- Job: carry dusty air from a sweeping head that moves up and down into a fixed suction pipe.
- Datum: the head's flat top face and the pipe's axis.
- Head: a 29 mm air hole on the axis; M4 threads at (17, 19) and (-17, -19); top face 33 mm to either side in y.
- Fixed pipe: 32 mm outside. Its open end is 8 mm above the face with the head raised, and 48 mm above it with the head 40 mm lower.
- A rubber wiper cap, 37 mm bore and 8 mm deep, goes over the top end and seals on the pipe.
- Room: a lifting bracket begins at x 25; a clamp lies 84 mm above the face with the head raised.
- Suction to 20 kPa; dust and grit.
- 2,000 a year.

A telescoping tube is simpler than a bellows and has no folds to hold dust. The lowest position sets its height: the pipe's end is then 48 mm up, so a 58 mm socket still overlaps it by 10 mm.

It is moulded in ABS in one straight pull. The bore tapers from 33.8 mm at the top to 32.8 mm at the bottom. That is the mould's draft, and it still clears the 32 mm pipe everywhere, so the wiper does the sealing. The outside is 38 mm at the top, which stretches the 37 mm cap by 1 mm and holds it.

The wall is 2.1 mm at its thinnest. 20 kPa puts only about 0.2 MPa in it.

The flange is 3 mm thick and 45 x 50 mm, which stays 2.5 mm short of the lifting bracket. Two M4 screws on a diagonal clear the tube's foot. The floor keeps the same 29 mm throat as the head.

The model, in build123d:

```python
"""Dry socket."""

import math
from build123d import *

LEFT = (1, 0, 0)
UP = (0, 0, 1)
DOWN = (0, 0, -1)
CUT = Mode.SUBTRACT
WALL = 3
CLEAR = {3: 3.4, 4: 4.5, 5: 5.5, 6: 6.6, 8: 9}
RISER_D = 32
THROAT_D = 29


def facing(at, way, across=None):
    """A plane through a point that looks along a direction; its x axis lies level."""
    way = Vector(way).normalized()
    return Plane(at, x_dir=across or (Vector(UP).cross(way) if abs(way.Z) < 0.99 else LEFT), z_dir=way)


def peg(at, way, d, length, draft=0):
    """A round pin or hole from a point along a direction, narrowing by the draft."""
    plane = facing(at, way)
    return Solid.make_cone(d / 2, d / 2 - length * math.tan(math.radians(draft)), length, plane) if draft else Solid.make_cylinder(d / 2, length, plane)


def pegs(points, z0, z1, d, draft=0):
    return [peg((x, y, z0), UP if z1 > z0 else DOWN, d, abs(z1 - z0), draft) for x, y in points]


def outline(corners, plane=Plane.XY, closed=True):
    """A wire through corners (u, v) or (u, v, radius)."""
    count, ends, edges = len(corners), [], []
    for k, corner in enumerate(corners):
        here, radius = Vector(*corner[:2]), corner[2] if len(corner) > 2 else 0
        if not radius:
            ends.append((here, None, here))
            continue
        a, b = ((Vector(*corners[(k + i) % count][:2]) - here).normalized() for i in (-1, 1))
        half = math.acos(a.dot(b)) / 2
        ends.append((here + a * radius / math.tan(half), here + (a + b).normalized() * (radius / math.sin(half) - radius), here + b * radius / math.tan(half)))
    for k, (start, middle, end) in enumerate(ends):
        if middle is not None:
            edges.append(Edge.make_three_point_arc(*map(plane.from_local_coords, (start, middle, end))))
        following = ends[(k + 1) % count][0]
        if (closed or k < count - 1) and (following - end).length > 1e-6:
            edges.append(Edge.make_line(*map(plane.from_local_coords, (end, following))))
    return Wire(edges)


def prism(corners, plane, depth):
    return Solid.extrude(Face(outline(corners, plane)), plane.z_dir * depth)


def oblong(w, h, r, u=0, v=0):
    return [(u + i * w / 2, v + k * h / 2, r) for i, k in ((1, -1), (1, 1), (-1, 1), (-1, -1))]


def pad(plane, w, h, r, z0, z1, draft=0):
    """A rounded oblong from z0 to z1 over a plane, narrowing by the draft."""
    less = abs(z1 - z0) * math.tan(math.radians(draft))
    if not draft:
        return prism(oblong(w, h, r), plane.offset(z0), z1 - z0)
    return Solid.make_loft([outline(oblong(w, h, r), plane.offset(z0)), outline(oblong(w - 2 * less, h - 2 * less, r and r - less), plane.offset(z1))], True)


def level(x=0, y=0, z=0):
    return Plane((x, y, z))


SOCKET_SCREWS = [(17, 19), (-17, -19)]
SOCKET_D = 38
DRY_SOCKET_H = 58


def socket_tube(at, z0, z1):
    """The tube in which a riser slides, and its bore."""
    return peg((*at, z1), DOWN, SOCKET_D, z1 - z0, -0.5), peg((*at, z1), DOWN, RISER_D + 1.8, z1 - z0 - WALL, 0.5)


tube, bore = socket_tube((0, 0), 0, DRY_SOCKET_H)
with BuildPart() as socket:
    add([pad(level(), 45, 50, 5, 0, WALL), tube])
    add([bore, *pegs([(0, 0)], 0, WALL, THROAT_D), *pegs(SOCKET_SCREWS, 0, WALL, CLEAR[4])], mode=CUT)

result = socket.part
```
